- Stiffens the thin ABS bottom of a planing survey boat, from bilge to bilge, 1,330 mm aft of the bow.
- Datum: centreline, inner face of the bottom.
- The bottom is flat to a knuckle about 226 mm either side, then rises outward at 31°. The knuckle's inside radius is about 7 mm.
- Two bonded bearers, 40 wide and 8 high, run fore and aft at 158 mm either side. The part must tie to both.
- Bilge water must pass aft on each side of both bearers.
- Battery leads cross 36 mm above the bottom.
- Load: 1.4 kPa on a strip 176 mm long.
- 60 needed each year, bonded in with gap-filling adhesive.

This is a beam on edge, so height counts most. The leads allow 36 mm; I use 35. Routed 4 mm ABS sheet bonds to hull and bearers alike and needs no tool of its own.

The strip load is 0.0014 × 176 = 0.25 N/mm. Over a 452 mm span that bends the middle with about 6.3 N m. The section 20 mm to either side, cut by a 16 mm hole, sees about 10 MPa even if the bonded skin is ignored.

The ends follow the 31° bilge out to 278 mm either side and finish 4 mm high. Their lower corners have a 12 mm radius, which clears the knuckle's tighter one. Over each bearer an opening 60 wide and 8 high sits on the bearer's top and leaves a 10 mm water passage on both sides. Six 16 mm holes run along the middle, at 40 mm pitch.

The part in CadQuery (millimetres):

```python
"""Second cross floor."""

import cadquery as cq

PLATE_T = 8
BEARER_X = 158
BEARER_W = 40
CROSS_FLOORS = {"First": (1093, 35, 202, 260), "Second": (1330, 35, 226, 278), "Third": (1445, 38, 233, 286), "Fourth": (1595, 38, 238, 282)}  # y, height, half width at knuckle and tip
CROSS_T, CROSS_TIP, KNUCKLE_R, LIMBER_W, LIMBER_R = 4, 4, 12, 10, 5
CROSS_HOLE, CROSS_HOLE_Z, CROSS_HOLE_PITCH, CROSS_HOLES = 16, 15, 40, 6


def cross_floor(name, thickness):
    """Seen from the stern, on the inside of the bottom. It bridges both bearers, with a limber for the bilge water on each side of them."""
    _, height, knuckle, tip = CROSS_FLOORS[name]
    side = [(knuckle, 0), (tip, height - CROSS_TIP), (tip, height)]
    plate = (
        cq.Workplane("XY")
        .polyline(side + [(-x, z) for x, z in side[::-1]])
        .close()
        .extrude(thickness)
        .edges("|Z")
        .edges("<Y")
        .fillet(KNUCKLE_R)
    )
    limbers = (
        cq.Workplane("XY")
        .rarray(2 * BEARER_X, 1, 2, 1)
        .rect(BEARER_W + 2 * LIMBER_W, 2 * PLATE_T)
        .extrude(thickness)
        .edges("|Z")
        .fillet(LIMBER_R)
    )
    holes = (
        cq.Workplane("XY")
        .center(0, CROSS_HOLE_Z)
        .rarray(CROSS_HOLE_PITCH, 1, CROSS_HOLES, 1)
        .circle(CROSS_HOLE / 2)
        .extrude(thickness)
    )
    return plate.cut(limbers).cut(holes)


result = cross_floor("Second", CROSS_T)
```
